- One of two rails on which the bridge of a toy crane rolls from front to back.
- It spans 613 mm between two upright steel tabs and is held only at its ends, by one M5 by 10 screw through each 2 mm tab.
- Grooved wheels run on top, some with rubber tyres that drive by friction, others of plastic. Their grooves are made for a round bar of 10 mm.
- Load: up to 45 N at mid-span, moving at 200 mm/s, a game a minute for hours a day.
- Sag should stay below 3 mm, so that the wheels don't have to climb.
- Indoors, without lubrication, because oil would make the tyres slip.
- 800 a year.

A round bar suits the grooves and needs no machining along its length. So the rail is drawn 10 mm C45, sawn to 613 mm.

Taking the ends as free to tilt, 45 N at mid-span bends it by 45 × 613³ / (48 × 210,000 × 491) = 2.1 mm. The stress is 45 × 613 / 4 / 98 = 70 MPa, which is low for this steel, so the sag decides and not the strength.

The surface has to stay clean and dry under rubber. Hard chrome, 15 µm thick, resists both rust and the wheels' wear without oil.

Each end has an M5 thread 12 mm deep in a core hole of 16 mm. The screw reaches 8 mm in after passing the tab, so it can't bottom before it clamps. The threads are masked during plating, since chrome would close them.

The part in CadQuery (millimetres):

```python
"""Gantry rail."""

import cadquery as cq

BRACKET = 2
BACK = 704
POST = 50
REAR_POST_DEEP = 30
BAY_FRONT, BAY_BACK = POST, BACK - REAR_POST_DEEP
ROD = 10
TAB_SET = 3.5
RAIL_FRONT, RAIL_BACK = BAY_FRONT + TAB_SET + BRACKET, BAY_BACK - TAB_SET - BRACKET
ROD_THREAD = (12, 16)

RAIL_LENGTH = RAIL_BACK - RAIL_FRONT
length = RAIL_LENGTH

bar = cq.Workplane("XY").cylinder(length, ROD / 2)
for end in (">Z", "<Z"):
    for diameter, depth in zip((5, 4.2), ROD_THREAD):
        bar = bar.faces(end).workplane().hole(diameter, depth)

result = bar
```
